- Upright steering pivot of a hand-steered glazing machine; turns 80 degrees each way.
- Heights in mm above the wheel axle's centre, which is 212 above the floor.
- Cross axle, 44 diameter, goes through at 0. Its underside has a 9 mm hole, 7 deep, at mid-length, to locate it.
- Lower seal, for a 60 mm shaft: 268 to 276.
- Taper roller bearings: 50 bore at 278 to 298, 45 bore at 491 to 511. Their play is set at assembly from above.
- Hardened ring, 45 bore: 511 to 531.
- Steering flange: 531 to 546, hole 36.3 with two flats 30.2 apart. An M16 bolt and washer close the stack.
- Load: 10 kN upright, and 3 kN sideways at the floor when a tyre meets a kerb.
- Wet, dirty floors. 40 a year.

A kerb knock bends the pin most at the lower bearing: 3 kN × 490 mm over a 50 mm seat (12,270 mm³) gives 120 MPa. The stress peaks 28 mm higher, where the pin has narrowed to 45 mm (8,950 mm³): 87% of that moment is left there and gives 144 MPa, still far below yield. I turn it from 42CrMo4, then mill the axle's bore and the flats.

The foot is 70 mm thick, because the 44 mm bore takes out its middle. A thread from below takes an M12 dog-point screw that stands in the axle's hole and holds it both ways.

Above, a 60 mm neck carries the seal and ends in the shoulder for the lower bearing. That seat is 0.04 mm over size, for a press fit. The upper one is 0.02 mm under, so its ring can slide while the play is set. The top ends 1 mm below the flange's upper face, which leaves room for shims under the washer. Two flats 30 mm apart take the steering torque, and an M16 thread 34 mm deep takes the bolt.

The model, in CadQuery:

```python
"""Kingpin. z = 0 is the floor, 212 below the axle's centre."""

import cadquery as cq

PRESS = 0.04
SIDES = (-1, 1)
REAR_R = 212
HOUSING_Z = 480
LOW_BEARING = (50, 80, 20)
TOP_BEARING = (45, 75, 20)
SEAL_T = 8
NECK_D = 60
KINGPIN_SHIM = 1
LOW_Z = HOUSING_Z + SEAL_T + 2
AXLE_D = 44
FOOT_D = 70
FOOT_Z = (REAR_R - 50, REAR_R + 50)
FLANGE_Z = 743
FLANGE_T = 15
KEY_D = 36
KEY_AF = 30
POST_FOOT_Z = FLANGE_Z + FLANGE_T


def turned(profile):
    """A profile (radius, level) revolved about the z axis."""
    return cq.Workplane("XZ").polyline(profile).close().revolve(360, (0, 0, 0), (0, 1, 0))


def blind(level, d, pitch, depth):
    """A tapped hole that ends in the drill's point."""
    core, deep = (d - pitch) / 2, depth + 3 * pitch
    return turned([
        (0, level),
        (d / 2, level),
        (d / 2, level - depth),
        (core, level - depth),
        (core, level - deep),
        (0, level - deep - 0.6 * core),
    ])


def make_kingpin():
    top = POST_FOOT_Z - KINGPIN_SHIM
    neck = NECK_D / 2
    low = (LOW_BEARING[0] + PRESS) / 2
    high = (TOP_BEARING[0] - PRESS / 2) / 2
    step = LOW_Z + LOW_BEARING[2] + 2

    part = turned([
        (0, FOOT_Z[0]),
        (FOOT_D / 2 - 2, FOOT_Z[0]),
        (FOOT_D / 2, FOOT_Z[0] + 2),
        (FOOT_D / 2, FOOT_Z[1]),
        (neck, FOOT_Z[1] + 15),
        (neck, LOW_Z - 1),
        (neck - 1, LOW_Z),
        (low, LOW_Z),
        (low, step),
        (high, step + 6),
        (high, FLANGE_Z - 1.5),
        (high - 1, FLANGE_Z - 0.5),
        (KEY_D / 2, FLANGE_Z - 0.5),
        (KEY_D / 2, top - 1),
        (KEY_D / 2 - 1, top),
        (0, top),
    ])

    # Flats of the key
    flats = (
        cq.Workplane("XY", origin=(0, 0, FLANGE_Z - 0.5))
        .pushPoints([(s * (KEY_AF + KEY_D) / 2, 0) for s in SIDES])
        .rect(KEY_D, 2 * KEY_D)
        .extrude(top - FLANGE_Z + 0.5)
    )

    # Axle's bore, and the hole up into it from below
    axle = cq.Workplane("YZ", origin=(0, 0, REAR_R)).circle(AXLE_D / 2).extrude(FOOT_D, both=True)
    drain = cq.Workplane("XY", origin=(0, 0, FOOT_Z[0])).circle(12 / 2).extrude(REAR_R - FOOT_Z[0])

    return part.cut(flats).cut(axle).cut(drain).cut(blind(top, 16, 2, 34))


result = make_kingpin()
```
